Rear half of a toy's arm, closing on a front half.

Datum: shoulder axis on the seam; x outward, y up, in mm.
- Shoulder flange: 15.6 across, x -0.7 to 2.1, on a 10 neck that leans 16 degrees ahead on its way in; flat 2.3 behind the axis. The arm slips round it, at most 55 degrees each way.
- Front half: a trough at y 4.2, 2 ahead of the seam, 3.2 wide, ending at x 11, holds a ball and a slack 6.5 spring. Closed, the spring's outer end must stand at x 8.8. Screw spigot, 4.6, at (7.2, -0.8).
- Elbow (19.9, -25); forearm 18.5 degrees outward.
- Along the forearm: cover's post, 7.2, at 16.6; 5 mm lamp at 27; dome flange, 38.8 x 1.3, at 33.6, with a key 2.4 wide that stands out 1 on the outer side.
- Caps with 5 mm necks and 8 mm flanges: shoulder (15.7, 0.5), facing 20 degrees up from outward, head 12 across the seam and 16 along it; and both elbow sides, heads 11.4, seated 6.9 outward and 7.4 inward of the forearm's axis, 0.6 below the elbow.
- Two 0.9 leads to the shoulder.
- 25 N across the hand, and a pull of 90 N along the forearm.
- 200,000 yearly.

Everything in the arm is trapped between two halves, so this one is an ABS shell whose seats are mostly half-rounds open to the seam. Upper arm, forearm and cuff are one piece, with 1.6 mm walls and no joint at the elbow to work loose.

The push on the hand bends the arm at its narrow elbow. There the walls beside the caps' necks are 2.85 mm thick, and a thicker crown, 14 mm wide, carries the load round the step from forearm to upper arm. The 90 N pull passes 11 mm from the shoulder's datum, so it bends the shoulder with 1 N m, about half of what the push does; the cuff's lip holds the dome's flange all round.

At the shoulder a groove traps the flange. A key behind it has flanks set at 55 degrees, so it meets the flange's flat at either end of the slip.

A tongue shuts the front half's trough. The wedge at its end slides down behind the slack spring and pushes its end to x 8.8, so nobody has to hold a loaded spring while closing the arm. A rib backs the tongue. A well sinks the screw's head, and shallow ways lead the wires past the screw.

The model, in build123d:

```python
"""Left arm rear. It is drawn with x outward and mirrored at the end, so the finished part's x points inward; z is the depth behind the seam."""

import math
from functools import cache
from build123d import *

DRAFT = 1  # degrees, on walls
PIN_DRAFT = 0.6  # on ribs, bosses and bores
SEAM_DRAFT = 2  # on the screw's spigot
FAR = 46  # deeper than any shell
LEAD_IN = 0.3
PILOT_D = 1.8
CLEAR_D = 2.6
PILOT_L = 15
WELL_D, WELL_TUBE_D, WELL_SEAT = 4.8, 7.2, 3  # a screw's well, and its floor's depth from the seam
BOSS_D, SPIGOT = 4.6, 1.2  # the boss that takes the screw, and how far it enters the well's tube
LED_LARGE = 5
ROCKER_D = 10
FLANGE_D, FLANGE_X = 15.6, (-0.7, 2.1)
FLANGE_FLAT, ARM_SLIP = 2.3, 55  # the flange is cut back behind; when the arm has slipped so many degrees either way, its key meets that flat
DETENT_Y = 4.2
DETENT_DEPTH = 2
DETENT_END = 8.8
BALL_D = 3
WEDGE_T, WEDGE_W, WEDGE_TIP, WEDGE_RAMP = 2.1, 2.4, 0.5, 2.4  # on the rear shell; it slides down behind the spring and loads it
ARM_WALL, ARM_ROOT = 1.6, -3
ARM_ROWS = (((-4, 7.6), (-4, -7.6), 7.3), ((1, 10.2), (-1.2, -10.3), 9.8), ((7.2, 11.1), (0.6, -11.9), 11.1), ((13.6, 8.6), (1.9, -13.1), 11.4), ((17.6, 1), (3.1, -14.4), 10.5),
            ((20.2, -6.8), (4.8, -16.4), 9.1), ((23.2, -13.4), (7.3, -19.6), 8.1), ((26, -19.2), (10.1, -24.2), 7.6), ((27.6, -25), (13, -29.8), 7.2))  # outer point, inner point, depth
ARM_SCREW = (7.2, -0.8)
SHOULDER_CAP, SHOULDER_CAP_AT, SHOULDER_CAP_ANGLE = (12, 16), (15.7, 0.5), 20
ELBOW, FOREARM_ANGLE = (19.9, -25), 18.5
ELBOW_CAP_D = 11.4
ELBOW_CAP_Y = -0.6
ELBOW_SEATS = ((6.9, ELBOW_CAP_Y), (-7.4, ELBOW_CAP_Y))  # outer and inner
ELBOW_CROWN_W, ELBOW_CROWN = 14, ((-4.5, 9.5), (1.5, 4.5), (5.5, 4.5), (11, 7))  # along the forearm and above the seam
CAP_NECK_D = 5
SHOULDER_NECK, ELBOW_NECK = 1.5, 3  # the length of each cap's neck; the wall that it passes is 0.15 thinner, and at the elbow bears the forearm's bending
FOREARM = ((9.2, -1), (10.7, 6), (12.9, 14), (14.7, 22), (15.3, 27.2))  # radius, distance from the elbow
COVER_SCREW = 16.6
CUFF_R, CUFF_AT, CUFF_END = 21.9, 33.8, 36.4
DOME_R = 18
DOME_FLANGE = (19.4, 1.3)
DOME_FLANGE_AT = 33.6
HAND_LED = 27


def slope(degrees):
    return math.tan(math.radians(degrees))


def post(at, d, z0, z1, draft=0):
    """A round pin, d across at z0, that leans in by its draft toward z1."""
    plane, long = Plane((*at, z0), z_dir=(0, 0, z1 - z0)), abs(z1 - z0)
    return Solid.make_cone(d / 2, d / 2 - long * slope(draft), long, plane) if draft else Solid.make_cylinder(d / 2, long, plane)


def peg(at, d, z0, z1, draft=0):
    """A post with a lead-in at its tip."""
    shoulder = z1 - math.copysign(LEAD_IN, z1 - z0)
    return post(at, d, z0, shoulder, draft) + post(at, d - 2 * abs(shoulder - z0) * slope(draft), shoulder, z1, 45)


def pad(at, w, h, z0, z1, draft=0, r=0, angle=0):
    """A block with corners of radius r, w x h at z0, that leans in by its draft toward z1."""
    with BuildPart() as block:
        for z, lean in ((z0, 0), (z1, abs(z1 - z0) * slope(draft))):
            with BuildSketch(Plane.XY.offset(z)), Locations(at):
                if r >= min(w, h) / 2:
                    SlotOverall(w - 2 * lean, h - 2 * lean, rotation=angle)
                elif r:
                    RectangleRounded(w - 2 * lean, h - 2 * lean, r - lean, rotation=angle)
                else:
                    Rectangle(w - 2 * lean, h - 2 * lean, rotation=angle)
        loft(ruled=True)
    return block.part


def turned(profile, axis=Axis.Z, half=False):
    """A body of revolution from (radius, place along the axis); half: only what lies above z = 0."""
    corners = {Axis.X: [(s, r) for r, s in profile], Axis.Y: profile, Axis.Z: [(r, 0, s) for r, s in profile]}[axis]
    return Solid.revolve(Face(Wire.make_polygon(corners)), 180 if half else 360, axis.reverse() if axis == Axis.Y else axis)


def common(first, *others):
    with BuildPart() as shared:
        add(first)
        for other in others:
            add(other, mode=Mode.INTERSECT)
    return shared.part


def less(first, *others):
    with BuildPart() as rest:
        add(first)
        for other in others:
            add(other, mode=Mode.SUBTRACT)
    return rest.part


def arch(a, b, depth):
    """A half oval over the line from a to b, with draft at both feet."""
    a, b, lean = Vector(a), Vector(b), math.radians(3)
    turns = [lean + (math.pi - 2 * lean) * k / 8 for k in range(9)]
    points = [(a + b) / 2 + (a - b) / 2 * (math.cos(t) / math.cos(lean)) + Vector(0, 0, depth * (math.sin(t) - math.sin(lean)) / (1 - math.sin(lean))) for t in turns]
    ways = [(b - a).normalized() * math.sin(lean) + Vector(0, 0, up) for up in (1, -1)]
    return Wire([Edge.make_spline(points, ways, parameters=list(range(9))), Edge.make_line(b, a)])


def hollowed(skin, room):
    """A moulding: what the cavity forms, less what the core forms."""
    with BuildPart() as moulding:
        add(skin)
        add(room, mode=Mode.SUBTRACT)
    return moulding.part


def wells(places):
    """Screw wells, with the clearance hole in their floor."""
    return [s for at in places for s in (post(at, WELL_D, WELL_SEAT, FAR, -PIN_DRAFT), post(at, CLEAR_D, SPIGOT, WELL_SEAT))]


def well_tubes(places):
    return [less(post(at, WELL_TUBE_D, 0, FAR, -PIN_DRAFT), post(at, BOSS_D + 0.2, 0, SPIGOT)) for at in places]


def boss(at, z0, z1):
    """A screw boss that stands from z0 to the wall, cored to z1 or as far as a pin reaches."""
    return less(post(at, BOSS_D, z0, FAR, -PIN_DRAFT), post(at, PILOT_D, z0, min(z1, z0 + PILOT_L), PIN_DRAFT))


def spigots(places):
    return [less(peg(at, BOSS_D, 0, -SPIGOT, SEAM_DRAFT), post(at, PILOT_D, 0, -SPIGOT, -SEAM_DRAFT)) for at in places]


FOREARM_AT = Pos(*ELBOW) * Rot(0, 0, FOREARM_ANGLE)  # the forearm runs down its -y
SHOULDER_SEAT = Pos(*SHOULDER_CAP_AT) * Rot(0, 0, SHOULDER_CAP_ANGLE)  # the cap faces its +x


def upper_arm(wall=0):
    rows = [(Vector(a), Vector(b), (Vector(b) - Vector(a)).normalized() * wall, deep - wall) for a, b, deep in ARM_ROWS]
    return Solid.make_loft([arch(a + inward, b - inward, deep) for a, b, inward, deep in rows])


def forearm_body(grow, before=(), after=()):
    """A half bell about the forearm's axis; before and after carry its profile on at each end."""
    bell = [(r + grow, -s) for r, s in FOREARM]
    head, tail = ([(r, -s) for r, s in points] for points in (before, after))
    with BuildPart() as body:
        with BuildSketch():
            with BuildLine():
                Polyline(bell[-1], *tail, (0, tail[-1][1]), (0, head[0][1]), *head, bell[0])
                Spline(*bell)
            make_face()
        revolve(axis=Axis.Y.reverse(), revolution_arc=180)
    return body.part


def cap_seat(seat, neck_l):
    """The notch in the seam for a cap's neck, from the seat's floor inward along -x."""
    r = CAP_NECK_D / 2 + 0.05
    return [seat, turned([(0, 1), (r, 1), (r, -neck_l - 1), (0, -neck_l - 1)], Axis.X, half=True)]


def cap_recess(w, h):
    """The dish in which a cap's head lies: half an oval, w across the seam and h along it."""
    with BuildPart() as dish:
        with BuildSketch(Plane.YZ.offset(-1)):
            Ellipse(h / 2 + 0.15, w / 2 + 0.15)
        extrude(amount=9)
        add(pad((3.5, 0), 7.1, 30, 0, 12, PIN_DRAFT), mode=Mode.INTERSECT)
    return dish.part


def cap_places():
    """Each cap's seat, the size of its head and the length of its neck."""
    return [(SHOULDER_SEAT, SHOULDER_CAP, SHOULDER_NECK), *((FOREARM_AT * Pos(*at) * Rot(0, 0, 180 * (at[0] < 0)), (ELBOW_CAP_D, ELBOW_CAP_D), ELBOW_NECK) for at in ELBOW_SEATS)]


CHANNEL_W, CHANNEL_X = BALL_D + 0.2, FLANGE_X[1] + 0.1  # the trough in the front shell in which ball and spring are laid, slack


def detent_channel():
    """The trough, a core under it, and the pocket that takes the rear shell's wedge."""
    r, long = CHANNEL_W / 2, DETENT_END + WEDGE_T + 0.1 - CHANNEL_X
    middle = (CHANNEL_X + long / 2, DETENT_Y)
    return [pad(middle, long, CHANNEL_W, DETENT_DEPTH, 0), Solid.make_cylinder(r, long, Plane((CHANNEL_X, DETENT_Y, DETENT_DEPTH), z_dir=(1, 0, 0))),
            pad((DETENT_END + WEDGE_T / 2, DETENT_Y), WEDGE_T + 0.2, CHANNEL_W, 0, DETENT_DEPTH + r + WEDGE_RAMP + 0.2, PIN_DRAFT),
            pad((DETENT_END - 2, DETENT_Y), 4, 1.4, 0, 7.6, PIN_DRAFT)]


def detent_lid():
    """A tongue on the rear shell shuts the trough, and the wedge at its end is the spring's seat."""
    lid, seat = DETENT_DEPTH - CHANNEL_W / 2, DETENT_DEPTH + CHANNEL_W / 2
    start, end = CHANNEL_X + 0.1, DETENT_END + WEDGE_T
    outline = [(start, 0), (start, lid), (DETENT_END, lid), (DETENT_END, seat), (end - WEDGE_TIP, seat + WEDGE_RAMP), (end - 0.1, seat + WEDGE_RAMP), (end, 0)]
    sides = pad((DETENT_END, DETENT_Y), 20, WEDGE_W, 0, -8, PIN_DRAFT)
    return common(Solid.extrude(Face(Wire.make_polygon([(x, 0, -z) for x, z in outline])), (0, 2 * DETENT_Y, 0)), sides)


def arm_key():
    """The key in the rear shell's socket; its flanks lie as the flange's flat does at each end of the slip."""
    slip = math.radians(ARM_SLIP)
    flank = [((z * math.cos(slip) - FLANGE_FLAT) / math.sin(slip), z) for z in (ROCKER_D / 2 + 0.3, FLANGE_D / 2 + 1)]
    corners = [(FLANGE_X[0] - 1, y, z) for y, z in (*flank, *((-y, z) for y, z in reversed(flank)))]
    return Solid.extrude(Face(Wire.make_polygon(corners)), (FLANGE_X[1] - FLANGE_X[0] + 2, 0, 0))


def elbow_crown():
    """A thicker crown carries the wall round the step from forearm to upper arm, and runs out both ways."""
    with BuildPart() as crown:
        with BuildSketch(Plane.YZ):
            Polygon(*ELBOW_CROWN, (ELBOW_CROWN[-1][0], 14), (ELBOW_CROWN[0][0], 14), align=None)
        extrude(amount=ELBOW_CROWN_W / 2, both=True)
    return crown.part


@cache
def arm_skin(rear):
    """Shoulder, upper arm, the forearm's core and the cuff, in one half shell."""
    with BuildPart() as skin:
        add(upper_arm())
        add(pad((ARM_ROOT - 5, 0), 10, 30, 0, 14, -DRAFT), mode=Mode.SUBTRACT)
        add(FOREARM_AT * forearm_body(0, [(7, -2.6)], [(CUFF_R, CUFF_AT), (CUFF_R, CUFF_END - 0.9), (CUFF_R - 1.2, CUFF_END - 0.2), (DOME_R - 1, CUFF_END + 0.3)]))
        add(FOREARM_AT * post((0, -COVER_SCREW), (WELL_TUBE_D if rear else BOSS_D) + 0.2, 0, 20, -PIN_DRAFT), mode=Mode.SUBTRACT)  # the cover's post passes here
        if rear:
            add(wells([ARM_SCREW]), mode=Mode.SUBTRACT)
            add(detent_lid())
        else:
            add(spigots([ARM_SCREW]))
    return skin.part


@cache
def arm_room(rear):
    flange_r, flange_t = DOME_FLANGE
    groove = [(flange_r + 0.15, DOME_FLANGE_AT - 0.05), (flange_r + 0.15, DOME_FLANGE_AT + flange_t + 0.05), (DOME_R + 0.15, DOME_FLANGE_AT + flange_t + 0.1), (DOME_R + 0.15, CUFF_END + 2)]
    lamp = [(0, 3), (2.4, 3), (2.4, 0.05), (3, 0.05), (3, -1.05), (LED_LARGE / 2 + 0.05, -1.05), (LED_LARGE / 2 + 0.05, -4), (0, -4)]
    r, neck, inner, outer = FLANGE_D / 2 + 0.15, ROCKER_D / 2, FLANGE_X[0] - 0.1, FLANGE_X[1] + 0.1
    socket = [(0, ARM_ROOT - 0.1), (neck + 1.3, ARM_ROOT - 0.1), (neck + 0.65, inner - 0.03), (r, inner), (r, outer), (0, outer + 0.08)]
    with BuildPart() as room:
        add(upper_arm(ARM_WALL))
        add(FOREARM_AT * forearm_body(-ARM_WALL, [(5.4, -2.6)], [(14, 28.4), *groove]))
        add(pad((-1.1, 0), 10, 38, 0, 14, -DRAFT), mode=Mode.SUBTRACT)  # the root that closes round the rocker's flange
        add(pad((ARM_SCREW[0] - 2.8, ARM_SCREW[1] + 1.2), 3, 5.8, 0, 14, -PIN_DRAFT), mode=Mode.SUBTRACT)  # ties the screw's boss to the root
        add([place * pad((3.1 - neck_l, (ELBOW_CAP_D - h) / 2), 6, h + 1.6, 0, 14, -PIN_DRAFT) for place, (_, h), neck_l in cap_places()], mode=Mode.SUBTRACT)
        add(FOREARM_AT * elbow_crown(), mode=Mode.SUBTRACT)
        add(FOREARM_AT * pad((0, -HAND_LED - 0.5), 9, 3.2, 0, 18, -PIN_DRAFT), mode=Mode.SUBTRACT)
        if rear:
            add([*well_tubes([ARM_SCREW]), pad(((DETENT_END + WEDGE_T) / 2 + 1, DETENT_Y - 0.5), DETENT_END + WEDGE_T - 2, WEDGE_W + 1, 0, 14, -PIN_DRAFT)], mode=Mode.SUBTRACT)  # a rib carries the detent's lid
            add(post(ARM_SCREW, BOSS_D + 0.2, 0, SPIGOT))
        else:
            add([boss(ARM_SCREW, 0, 8), pad((7.8, DETENT_Y - 0.4), 8.2, CHANNEL_W + 3.2, 0, 14, -PIN_DRAFT), pad((12.4, DETENT_Y + 1.3), 2.2, 3, 0, 14, -PIN_DRAFT)], mode=Mode.SUBTRACT)  # the trough's walls
            add(detent_channel())
        add(less(turned(socket, Axis.X, half=True), *[arm_key()] * rear))
        add([pad((2.6, -0.7), 2.4, 4, 0, 1.6, PIN_DRAFT), pad((3.9, -5.4), 2.2, 9, 0, 1.5, PIN_DRAFT, angle=22)])  # way for the lamp's wires
        for place, size, neck_l in cap_places():
            add([place * s for s in cap_seat(cap_recess(*size), neck_l)])
        add(FOREARM_AT * Pos(0, -HAND_LED) * turned(lamp, Axis.Y, half=True))
        add(FOREARM_AT * pad((flange_r, -DOME_FLANGE_AT - flange_t / 2), 2.2, flange_t + 0.1, 0, 1.3))  # keys the dome
    return room.part


def make_arm_rear_right():
    return hollowed(arm_skin(True), arm_room(True))


part = make_arm_rear_right()
plane = Plane.YZ

result = Part(part.mirror(plane).solids())
```
